- Guides a sliding fork on one arm of a rolling robot's inner carriage; one plate lies on each side of the fork.
- Datum: the robot's rolling axis; x runs outward along the arm, y across it.
- Seat: flat face of the arm base, x 73 to 102, 37 wide, with pilot holes for 2.9 mm tapping screws at x 77 and 89, y ±15.
- Two 5 mm rods pass through at x 96.5, y ±14.
- A bush neck of 7.2 mm on the fork's shaft slides along the arm, its centre between x 135 and 148.8.
- A toothed ring must pass over in assembly: nothing beyond 165 mm from the axis.
- A clip turns on the shaft 2.5 mm outside the seat face.
- Load: 12 N sideways from the fork when the robot lies on its side.
- The users want to see the fork work.
- Indoors, dry. 144 a year.

The fork must be guided and stay visible, so I take aluminium sheet (6061-T6) with a window, laser-cut, and deburred so that the fork slides freely. At 2 mm thick it leaves 0.5 mm to the turning clip.

The weakest section runs through the window, near its inner end. With 12 N at the plate's tip, 52 mm farther out, the bending moment there is about 620 N mm. The window leaves 31 mm of width, which gives about 30 MPa, far below the 240 MPa or so at which this aluminium yields. At the rod holes, 64.5 mm from the tip, the moment is about 770 N mm, but 45 mm of width is left, which gives about 26 MPa. That is why it is wide at the root, 66 mm, and tapers to 30 at the tip, where less is needed. The tip ends at 161 mm, inside the ring's way.

Clear acrylic would show the whole fork and be strong enough, but it is far too limber. Its modulus is only about 3000 MPa, so at 2 mm thick the same 12 N bends the tip about 9 mm, counted from the seat's edge at x 102, and the fork goes with it. Such a plate doesn't guide the fork when the robot lies on its side. Aluminium, at about 69 000 MPa, bends about 0.5 mm, window included. The fork pushes the plate off its seat, so at worst it bends from the outer screws at x 89, and then the tip gives about 1 mm. The clip is pushed out along with the fork, so the plate doesn't reach it.

The window is 20 mm square, in the middle, from x 106 to 126, and the fork's inner end is seen sliding behind it. The plate weighs about 19 g, against 9 in acrylic.

The slot is 7.5 mm wide for the 7.2 neck and runs from 130.5 to 153.5, so the neck keeps about 1 mm at both ends of its travel and never strikes the plate. The screw holes are 3.2 mm and the rod holes 5.4, so that the screws seat the plate and the rods don't force it. Corners are rounded 12 mm at the tip, 5 at the root and 3 in the window.

The part in build123d (millimetres):

```python
"""Arm plate, of aluminium sheet: acrylic of this thickness is too limber to guide the fork."""

from build123d import *

PUSH_PLAY = 0.2
ROD_D = 5
ROD_X = 96.5
ROD_Y = 14
PLATE_T, PLATE_IN, PLATE_OUT, PLATE_W, PLATE_TIP_W, PLATE_FILLET, PLATE_TIP_FILLET = 2, 72, 161, 66, 30, 5, 12
PLATE_SLOT_W, PLATE_SLOT_IN, PLATE_SLOT_OUT = 7.5, 130.5, 153.5
PLATE_WINDOW, PLATE_WINDOW_IN, PLATE_WINDOW_FILLET = 20, 106, 3
PLATE_SCREWS = [(x, y) for x in (77, 89) for y in (-15, 15)]
SCREW_CLEAR = 3.2

with BuildPart() as plate:
    with BuildSketch() as outline:
        Polygon((PLATE_IN, -PLATE_W / 2), (PLATE_OUT, -PLATE_TIP_W / 2), (PLATE_OUT, PLATE_TIP_W / 2), (PLATE_IN, PLATE_W / 2), align=None)
        fillet(outline.vertices().group_by(Axis.X)[-1], PLATE_TIP_FILLET)
        fillet(outline.vertices().group_by(Axis.X)[0], PLATE_FILLET)
        with Locations(((PLATE_SLOT_IN + PLATE_SLOT_OUT) / 2, 0)):
            SlotOverall(PLATE_SLOT_OUT - PLATE_SLOT_IN, PLATE_SLOT_W, mode=Mode.SUBTRACT)
        with Locations((PLATE_WINDOW_IN + PLATE_WINDOW / 2, 0)):  # keeps the fork in view
            RectangleRounded(PLATE_WINDOW, PLATE_WINDOW, PLATE_WINDOW_FILLET, mode=Mode.SUBTRACT)
        with Locations(*PLATE_SCREWS):
            Circle(SCREW_CLEAR / 2, mode=Mode.SUBTRACT)
        with Locations((ROD_X, -ROD_Y), (ROD_X, ROD_Y)):
            Circle(ROD_D / 2 + PUSH_PLAY, mode=Mode.SUBTRACT)
    extrude(amount=PLATE_T)

result = plate.part
```
